- In a prosthetic middle finger, this link makes the outer segment bend when the knuckle bends.
- Datum: knuckle axis, finger straight; x to the tip, z to the back. The middle joint's axis is at x 46.
- Rear pin: 2 mm, fixed to the palm at x 3.2, z 4.5.
- Front pin: 2 mm, on the outer segment at x 49.5, z −3.5.
- It runs in slots 1.7 mm wide at both ends.
- It must pass over a 4 mm bush on the knuckle axis and under a 5.5 mm spring coil round the middle axis, while the knuckle turns 90° and the middle joint about 100°.
- Tension: 530 N, with 50 N on the straight fingertip.
- Wet air gets in.
- 120 a year.

The pins are 46.9 mm apart, but a straight bar would hit the bush in a fist and the coil with the finger straight. The link is therefore cranked twice in its own plane. Near the rear eye it arches to between 0.1 and 2.7 mm above the line of the pins. Near the front eye it dips to between 0.7 and 4 mm below it.

Those knees set the stress. At the front one the pull lies 2.35 mm off the middle of a 3.3 mm width: 106 MPa of tension plus 451 MPa of bending, if the bar were straight. Its inner edge curves at a radius of only 2.6 mm, which raises the bending there by about 35%, to 610 MPa, and the sum to about 720 MPa. The rear knee, reckoned likewise, reaches about 660 MPa. Full-hard 301 strip, which yields at about 965 MPa, bears that and resists rust; mild sheet would yield.

Strip of 1.52 mm leaves 0.18 mm of play in the slots. The outline is laser-cut, with no tool to pay for. The eyes are then reamed to 2.03 mm, because a cut edge is too rough for a pivot.

The model, in CadQuery:

```python
"""Middle coupling link, flat on XY.

The origin is the rear pin, not the knuckle axis: X runs to the front pin, Y toward the back of the finger, Z through the strip.
"""

import math
import cadquery as cq

COUPLER_LENGTH = 46.9
COUPLER_SHEET, COUPLER_EYE, COUPLER_BORE = 1.52, 2, 2.03
REAR_KNEE, FRONT_KNEE = (5, 0.1, 2.7), (4.2, -4, -0.7)  # of the coupling link: distance from its eye, lower and upper edge


def polar(radius, angle, centre=(0, 0)):
    return centre[0] + radius * math.cos(math.radians(angle)), centre[1] + radius * math.sin(math.radians(angle))


def heading(a, b):
    return math.degrees(math.atan2(b[1] - a[1], b[0] - a[0]))


def belt(*pulleys):
    """The outline of a belt laid anticlockwise round circles (x, y, r); a negative r is a hollow, 0 a sharp corner."""
    runs = []
    for a, b in zip(pulleys, pulleys[1:] + pulleys[:1]):
        normal = heading(a, b) - math.degrees(math.acos((a[2] - b[2]) / math.dist(a[:2], b[:2])))
        runs.append((polar(a[2], normal, a), polar(b[2], normal, b)))
    outline = cq.Workplane("XY").moveTo(*runs[0][0])
    for (_, end), (following, _) in zip(runs, runs[1:] + runs[:1]):
        outline = outline.lineTo(*end)
        if math.dist(end, following) > 1e-6:
            outline = outline.tangentArcPoint(following, relative=False)
    return outline.close()


def make_coupling_link(span):
    (rear, rear_low, rear_high), (front, front_low, front_high) = REAR_KNEE, FRONT_KNEE
    # cranked over the knuckle axle and under the spring at these knees
    return (
        belt((0, 0, COUPLER_EYE), (rear, rear_low - 3.5, -3.5), (span - front, front_low + 4, 4), (span, -0.1, COUPLER_EYE),
             (span - front, front_high + 2.6, -2.6), (rear, rear_high - 4, 4))
        .pushPoints([(0, 0), (span, 0)])
        .circle(COUPLER_BORE / 2)
        .extrude(COUPLER_SHEET)
    )


result = make_coupling_link(COUPLER_LENGTH)
```
